A light beam runs along a row of tape feeders and warns when one isn't seated. The emitter and receiver each need a foot on the machine's deck.

- The beam must run 34 mm above the deck.
- The sensor is 34 x 12 mm in plan and 14 mm high. Its beam is 8 mm above its underside, and its lens stands 2 mm out of one end.
- Two M3 screws, 25 mm apart on the sensor's centre line, run down into threads in the deck.
- Operators push feeders in and out beside it, so it will be knocked.
- Quantity: 600 a year.

The beam height less the sensor's own 8 mm leaves a foot 26 mm high. A bent sheet bracket could give that height, but it would flex when a feeder hits it and shift the beam. I use a solid, milled 6061-T6 block.

Two 3.4 mm holes run straight through, 25 mm apart. The same long screws clamp sensor, block and deck together, so the block needs no threads.

In plan it is 46 x 16 mm, larger than the sensor all round. It reaches 4 mm past the lens, so a feeder knocked sideways meets metal first. The lens looks out above the block's top, so the extra length doesn't cut the beam.

CAD program (build123d, mm):

```python
"""Sensor block."""

from build123d import *

UP = (0, 0, 1)
SIDES = (-1, 1)
CLEAR = {2: 2.4, 3: 3.4, 4: 4.5, 5: 5.5, 6: 6.6, 8: 9}
EYE_HOLES = 25
EYE_BLOCK_H = 26


def at(point, up=UP, along=None):
    """A place whose z points up and whose x points along."""
    return Plane(origin=point, x_dir=along, z_dir=up).location


def grid(centre, spans, z=0):
    """The corners of a rectangle, or the two ends of a line."""
    return sorted({(centre[0] + s * spans[0] / 2, centre[1] + t * spans[1] / 2, z) for s in SIDES for t in SIDES})


def block(x0, x1, y0, y1, z0, z1, mode=Mode.ADD):
    with Locations(((x0 + x1) / 2, (y0 + y1) / 2, (z0 + z1) / 2)):
        Box(abs(x1 - x0), abs(y1 - y0), abs(z1 - z0), mode=mode)


def pins(points, way, d, length, mode=Mode.ADD):
    with Locations(*[at(p, way) for p in points]):
        Cylinder(d / 2, length, align=(Align.CENTER, Align.CENTER, Align.MIN), mode=mode)


def holes(points, way, d, depth):
    pins(points, way, d, depth, Mode.SUBTRACT)


with BuildPart() as foot:
    block(-23, 23, -8, 8, 0, EYE_BLOCK_H)
    holes(grid((0, 0), (EYE_HOLES, 0)), UP, CLEAR[3], EYE_BLOCK_H)

result = foot.part
```
